This tray is the lower half of a drone's body. It shelters electronics; a metal frame inside carries the arms. Datum: centre of the floor's underside, y forward, mm.
- Arm tubes, 16 across, leave along the diagonals at z 13.
- Frame plate on the floor; its nuts and screw heads need 7 mm openings 11.5 either side of each diagonal at radii 70 and 100, and at (±21,69).
- Leg heads 26×16 below, centred 92 from (0,±6), 50° from x; M3 at 83 and 90; 80 N each.
- Battery bay below: M3 at (±38.4,−44), (±38.4,30); plug passage 31.5×15.5 at (0,65).
- Camera mount: M3 at (±33,100), (±33,136); dampers need 57×47 between.
- Cover: M3 at (0,−95.5), (0,146), (±83.5,±27).
- Both sides: 1/4-36 jack at y −44, z 8.5; 7 mm button at y 0, z 13.
- Astern: XT60 socket at x 35.5, z 12.5. Floor: M8 socket at (72,24).
- Rain; 150 a year.

Openings face down, sideways, astern and along both diagonals. A mould would need slides for all but those facing down, which 150 a year won't repay, so I print it in PA12 and paint it.

The frame takes the arm loads, so walls of 2 mm and a floor of 1.5 mm with low ribs are enough. Over each leg the floor grows into a pad. A socket 1 mm deep locates the leg's head, and 3 mm of nylon remains between leg and frame plate, clamped by the leg's screws.

Collars 8 mm long surround the tubes with a 16.3 mm bore. They aren't sealed. Fourteen slots in the floor ventilate the body and let out what enters, where rain can't fall in. The buttons sit in wells 7 mm deep, so a knock can't press them. Hexagon pockets keep the antenna jacks from turning. Cover and camera mount screw into inserts in 8 mm bosses.

The part in FreeCAD (millimetres):

```python
"""Lower body."""

import FreeCAD as App
import Part
from FreeCAD import Vector
from math import cos, radians, sin, sqrt

ARM_ANGLES = (45, 135, 225, 315)
ARM_Z = 105.5
BELLY_Z = 92.5
PRINT_GAP = 0.3
LEAD_IN = 0.4
M3_CLEAR = 3.4
M25_CLEAR = 2.8
INSERT_D = 4
INSERT_HOLE = 6
BOSS_D = 8
CLINCH_ROOM = 7
SIDE, CORNER, TAIL = 88.4, 114.5, 100.5
NOSE, NOSE_HALF, NOSE_BULGE = 151, 38, 4
BODY_H, BODY_WALL, FLOOR_T, BODY_EDGE = 23.1, 2, 1.5, 2
COLLAR_D, COLLAR_L = 20, 8
RIB_T, RIB_H, SIDE_RIBS, NOSE_RIB_Y = 1.2, 3, (-14, 14, 35), 80
VENT_X, VENT_W, VENT_L, VENT_PITCH, VENTS = 73, 2, 14, 4, 7
PANEL_Y, PANEL_X, PANEL_SLANT, PANEL_H = -89.5, 10, 8, 20
SOCKET_X, SOCKET_Z, SOCKET_W, SOCKET_H, SOCKET_PITCH = 35.5, 105, 16.5, 9, 24  # XT60 panel socket
BUTTON_Y = 0
BUTTON_D = 7
BUTTON_WALL = 2
WELL_D = 16
WELL_DEPTH = 7
PAYLOAD_SOCKET = (72, 24)
PAYLOAD_SOCKET_D = 8
PAD_H, PAD_R = 2.5, 9.5
COVER_WALL = 1.5
COVER_SCREWS = [(0, -95.5), (83.5, -27), (83.5, 27), (0, NOSE - 5), (-83.5, 27), (-83.5, -27)]
PLATE_HALF = 44
CLAMP_RS = (70, 100)
CLAMP_PITCH = 23
TUBE_D = 16
LEG_ANGLES = (50, 130, 230, 310)
LEG_SHIFT = 6  # it sets the legs' screws beside the arm tubes
LEG_HEAD = (79, 105)
LEG_HEAD_W = 16
LEG_SCREWS = (83, 90)
LEG_SOCKET = 1
BAY_END = 66
BAY_SCREWS = [(x, y) for y in (-44, 30) for x in (-38.4, 38.4)]
BLADE_L = 8
PLUG_W = 30
PLUG_T = 6
PLUG_EAR = 21
PLUG_SCREWS = [(x, BAY_END + PLUG_T / 2) for x in (-PLUG_EAR, PLUG_EAR)]
SMA_HOLE = 6.7
SMA_AF = 8
SMA_BOSS, SMA_KEY, ROD_Y, ROD_Z, ROD_WALL = 13, 1.6, -44, 101, 4.5
GIMBAL_Y = 118
MOUNT_SCREWS = [(x, y) for y in (-18, 18) for x in (-33, 33)]
MOUNT_DAMPERS, MOUNT_MARGIN = [(x, y) for y in (-18, 18) for x in (-23, 23)], 5


def turned(angle, along, across=0):
    """A place in plan, given along and across a ray from the centre."""
    a = radians(angle)
    return along * cos(a) - across * sin(a), along * sin(a) + across * cos(a)


LEGS = [App.Placement(Vector(0, LEG_SHIFT if a < 180 else -LEG_SHIFT, 0), App.Rotation(Vector(0, 0, 1), a)) for a in LEG_ANGLES]
LEG_BOLTS = [tuple(leg.multVec(Vector(r, 0, 0)))[:2] for leg in LEGS for r in LEG_SCREWS]
LEG_SIDES = [1 if leg > arm else -1 for leg, arm in zip(LEG_ANGLES, ARM_ANGLES)]
CLAMP_SEATS = [(a, r, side * way) for a, side in zip(ARM_ANGLES, LEG_SIDES) for r, way in zip(CLAMP_RS, (-1, 1))]
CLAMP_BOLTS = [turned(a, r, slit * CLAMP_PITCH / 2) for a, r, slit in CLAMP_SEATS]
CLAMP_SCREWS = [turned(a, r, -slit * CLAMP_PITCH / 2) for a, r, slit in CLAMP_SEATS]
NOSE_SCREWS = [(x, GIMBAL_Y + y) for x, y in MOUNT_SCREWS]


def body_plan(side, corner, back, tail, nose, nose_half, inset=0):
    """A square with cut corners, a bowed tail and a tapering nose."""
    side, back, tail, nose, nose_half = side - inset, back - inset, tail - inset, nose - inset, nose_half - 0.55 * inset
    diagonal = (corner - inset) * sqrt(2)
    right = [
        Vector(diagonal - back, -back, 0),
        Vector(side, side - diagonal, 0),
        Vector(side, diagonal - side, 0),
        Vector(diagonal - side, side, 0),
        Vector(nose_half, nose - NOSE_BULGE, 0),
    ]
    left = [Vector(-p.x, p.y, 0) for p in right]
    edges = Part.makePolygon(right).Edges
    edges.append(Part.Arc(right[-1], Vector(0, nose, 0), left[-1]).toShape())
    edges += Part.makePolygon(left[::-1]).Edges
    edges.append(Part.Arc(left[0], Vector(0, -tail, 0), right[0]).toShape())
    return Part.Face(Part.Wire(edges))


def lower_plan(inset=0):
    return body_plan(SIDE, CORNER, SIDE, TAIL, NOSE, NOSE_HALF, inset)


def raised(face, z, height):
    """A plan extruded upward from z."""
    return face.translated(Vector(0, 0, z)).extrude(Vector(0, 0, height))


def cylinders(places, diameter, z, height):
    """Upright cylinders that stand on z."""
    return [Part.makeCylinder(diameter / 2, height, Vector(x, y, z)) for x, y in places]


def rounded_box(x, y, z, length, width, height, radius):
    """A box with round upright edges, centred on x and y, that stands on z."""
    box = Part.makeBox(length, width, height, Vector(x - length / 2, y - width / 2, z))
    return box.makeFillet(radius, [e for e in box.Edges if e.BoundBox.ZLength > height / 2])


def jack_pocket():
    """It keeps an antenna jack from turning."""
    r = (SMA_AF + PRINT_GAP) / 2 / cos(radians(30))
    points = [Vector(0, r * sin(radians(a)), r * cos(radians(a))) for a in range(0, 360, 60)]
    return Part.Face(Part.makePolygon(points + points[:1]))


def leg_head(grow, height):
    return rounded_box(sum(LEG_HEAD) / 2, 0, -PAD_H, LEG_HEAD[1] - LEG_HEAD[0] + 2 * grow, LEG_HEAD_W + 2 * grow, height, 5 + grow)


def panel_recess(grow):
    """The flat that carries the power socket, in plan."""
    points = [
        Vector(PANEL_X - grow, PANEL_Y + grow, 0),
        Vector(PANEL_X - PANEL_SLANT - grow, -TAIL - 1, 0),
        Vector(SIDE, -TAIL - 1, 0),
        Vector(SIDE, PANEL_Y + grow, 0),
    ]
    return Part.Face(Part.makePolygon(points + points[:1]))


def plug_slot(z, height):
    """The way for the battery's blade plug through plate and floor."""
    return rounded_box(0, BAY_END + (PLUG_T - BLADE_L) / 2, z, PLUG_W + 1.5, PLUG_T + BLADE_L + 1.5, height, 1)


def vent_slot():
    x, y = (VENT_L - VENT_W) / 2, VENT_W / 2
    a, b, c, d = Vector(-x, -y, 0), Vector(x, -y, 0), Vector(x, y, 0), Vector(-x, y, 0)
    sides = [
        Part.LineSegment(a, b),
        Part.Arc(b, Vector(VENT_L / 2, 0, 0), c),
        Part.LineSegment(c, d),
        Part.Arc(d, Vector(-VENT_L / 2, 0, 0), a),
    ]
    return Part.Face(Part.Wire([s.toShape() for s in sides]))


axis = ARM_Z - BELLY_Z
body = raised(lower_plan(), 0, BODY_H)
body = body.makeFillet(BODY_EDGE, [e for e in body.Edges if e.CenterOfMass.z < 0.01])
body = body.cut(raised(lower_plan(BODY_WALL), FLOOR_T, BODY_H))

# Socket panel in the tail
panel = raised(lower_plan(BODY_WALL / 2), 0, BODY_H).common(raised(panel_recess(BODY_WALL), 0, BODY_H))
body = body.fuse(panel).removeSplitter()
body = body.cut(raised(panel_recess(0), FLOOR_T + 0.5, PANEL_H))
socket_w, socket_h = SOCKET_W + 2 * 0.2, SOCKET_H + 2 * 0.2
socket = Part.makeBox(
    socket_w, 2 * BODY_WALL, socket_h,
    Vector(SOCKET_X - socket_w / 2, PANEL_Y - BODY_WALL, SOCKET_Z - BELLY_Z - socket_h / 2),
)
socket = socket.makeFillet(
    SOCKET_H * 0.4 + 0.2,
    [e for e in socket.Edges if e.BoundBox.YLength > BODY_WALL and e.CenterOfMass.x > SOCKET_X],
)
screws = [
    Part.makeCylinder(
        M25_CLEAR / 2, 2 * BODY_WALL,
        Vector(SOCKET_X + s * SOCKET_PITCH / 2, PANEL_Y - BODY_WALL, SOCKET_Z - BELLY_Z), Vector(0, 1, 0),
    )
    for s in (-1, 1)
]
body = body.cut([socket] + screws)

# Arm sockets
for angle in ARM_ANGLES:
    out = Vector(*turned(angle, 1), 0)
    inner = Vector(*turned(angle, CORNER - COLLAR_L), axis)
    mouth = Vector(*turned(angle, CORNER - LEAD_IN), axis)
    tube_r = (TUBE_D + PRINT_GAP) / 2
    body = body.fuse(Part.makeCylinder(COLLAR_D / 2, COLLAR_L, inner, out)).removeSplitter()
    body = body.cut(Part.makeCylinder(tube_r, 2 * COLLAR_L, inner, out))
    body = body.cut(Part.makeCone(tube_r, tube_r + LEAD_IN, LEAD_IN, mouth, out))

# Leg pads with their sockets
for leg in LEGS:
    pad = leg_head(PAD_R - LEG_HEAD_W / 2, PAD_H + FLOOR_T)
    body = body.fuse(pad.transformed(leg.toMatrix())).removeSplitter()
    body = body.cut(leg_head(PRINT_GAP / 2, LEG_SOCKET).transformed(leg.toMatrix()))

# Ribs
ribs = [
    Part.makeBox(RIB_H, RIB_T, BODY_H - FLOOR_T - 1, Vector(s * (SIDE - BODY_WALL) - RIB_H / 2, y - RIB_T / 2, FLOOR_T))
    for s in (-1, 1) for y in SIDE_RIBS
]
ribs += [Part.makeBox(2 * PLATE_HALF, RIB_T, RIB_H, Vector(-PLATE_HALF, s * NOSE_RIB_Y - RIB_T / 2, FLOOR_T)) for s in (-1, 1)]
ribs += [Part.makeBox(RIB_T, 50, RIB_H, Vector(s * (PLATE_HALF + 16) - RIB_T / 2, -25, FLOOR_T)) for s in (-1, 1)]
body = body.fuse(ribs).removeSplitter()

# Bosses for the cover and the camera mount
bosses = cylinders(COVER_SCREWS, BOSS_D, BODY_H - INSERT_HOLE - 3, INSERT_HOLE + 3)
bosses += cylinders(NOSE_SCREWS, BOSS_D, 0, INSERT_HOLE + FLOOR_T)
body = body.fuse(bosses).removeSplitter()
inserts = cylinders(COVER_SCREWS, INSERT_D, BODY_H - INSERT_HOLE, INSERT_HOLE)
inserts += cylinders(NOSE_SCREWS, INSERT_D, 0, INSERT_HOLE)
body = body.cut(inserts)

# Antenna jacks in the sides, and wells that guard the two buttons against a knock
for s in (-1, 1):
    out = Vector(s, 0, 0)
    seat = Vector(s * (SIDE - ROD_WALL - SMA_KEY), ROD_Y, ROD_Z - BELLY_Z)
    # The boss ends within the wall
    body = body.fuse(Part.makeCylinder(SMA_BOSS / 2, ROD_WALL + SMA_KEY - BODY_WALL / 2, seat, out)).removeSplitter()
    body = body.cut(Part.makeCylinder(SMA_HOLE / 2, ROD_WALL + SMA_KEY, seat, out))
    body = body.cut(jack_pocket().translated(seat).extrude(out * SMA_KEY))
    well = Vector(s * (SIDE - WELL_DEPTH - BUTTON_WALL), BUTTON_Y, axis)
    body = body.fuse(Part.makeCylinder(WELL_D / 2 + COVER_WALL, WELL_DEPTH + BUTTON_WALL, well, out)).removeSplitter()
    body = body.cut(Part.makeCylinder((BUTTON_D + PRINT_GAP) / 2, WELL_DEPTH + BUTTON_WALL, well, out))
    body = body.cut(Part.makeCylinder(WELL_D / 2, WELL_DEPTH, well + out * BUTTON_WALL, out))

# Vents and openings lie in the floor, out of the rain, and drain it
depth = FLOOR_T + PAD_H
vent = raised(vent_slot(), -PAD_H, depth)
openings = [
    vent.translated(Vector(s * VENT_X, (i - (VENTS - 1) / 2) * VENT_PITCH, 0))
    for s in (-1, 1) for i in range(VENTS)
]
openings += cylinders(CLAMP_BOLTS + CLAMP_SCREWS + PLUG_SCREWS, CLINCH_ROOM, -PAD_H, depth)
openings += cylinders([PAYLOAD_SOCKET], PAYLOAD_SOCKET_D + PRINT_GAP, -PAD_H, depth)
mount_l, mount_w = (2 * (v + MOUNT_MARGIN + 0.8) for v in MOUNT_DAMPERS[-1])
openings.append(rounded_box(0, GIMBAL_Y, -PAD_H, mount_l, mount_w, depth, MOUNT_MARGIN + 0.8))
openings.append(plug_slot(-PAD_H, depth))
body = body.cut(openings)
body = body.cut(cylinders(LEG_BOLTS + BAY_SCREWS, M3_CLEAR, -PAD_H, 2 * PAD_H))

result = body.removeSplitter()
Part.show(result)
```
